A robot's hollow cast base stands on a pedestal. Its underside is open, and a loose turn of the main cable harness has to lie and glide there as the robot slews. This part closes the opening. Positions count from the slew axis.

- The opening is 523 mm across.
- The base's underside has eight M6 threads, at (±274, ±60) and (±60, ±274) mm.
- Four feet stand down from the underside on the diagonals; their nearest corners lie 268 mm from the axis.
- The pedestal's top has a round hole of 580 mm. Outside that hole only 3 mm is free under the base.
- It carries the harness's weight and rubbing, in a cleanroom.
- 150 a year.

The part has to cover a 523 mm hole, pass between four feet and stay under 3 mm thick at its rim. A flat sheet of stainless 304, 2 mm thick, does that and needs no paint for the harness to rub off. It is laser-cut, with no bends.

A round disc large enough for the screws would run into the feet, so the outline is an octagon. It is 572 mm across its short sides, which carry the screws 12 mm in from the edge. The long sides lie 264.5 mm from the axis: 3 mm beyond the opening and about 3.5 mm short of the feet. Corners are rounded to 10 mm.

Eight 6.6 mm holes take M6 button screws. Their heads stand below the sheet, but inside the pedestal's 580 mm hole, so they touch nothing.

The model, in CadQuery:

```python
"""Floor cover."""

import cadquery as cq

CLEAR = {3: 3.4, 4: 4.5, 5: 5.5, 6: 6.6, 8: 9, 10: 11, 12: 13.5, 16: 17.5, 20: 22}


def four(x, y):
    return [(x, y), (-x, y), (-x, -y), (x, -y)]


FLOOR_SCREWS = four(274, 60) + four(60, 274)
t = 2
corners = [(286, -88), (286, 88), (88, 286), (-88, 286), (-286, 88), (-286, -88), (-88, -286), (88, -286)]

result = (
    cq.Workplane("XY")
    .polyline(corners)
    .close()
    .extrude(t)
    .edges("|Z")
    .fillet(10)
    .faces(">Z")
    .workplane(origin=(0, 0, t))
    .pushPoints(FLOOR_SCREWS)
    .hole(CLEAR[6])
)
```
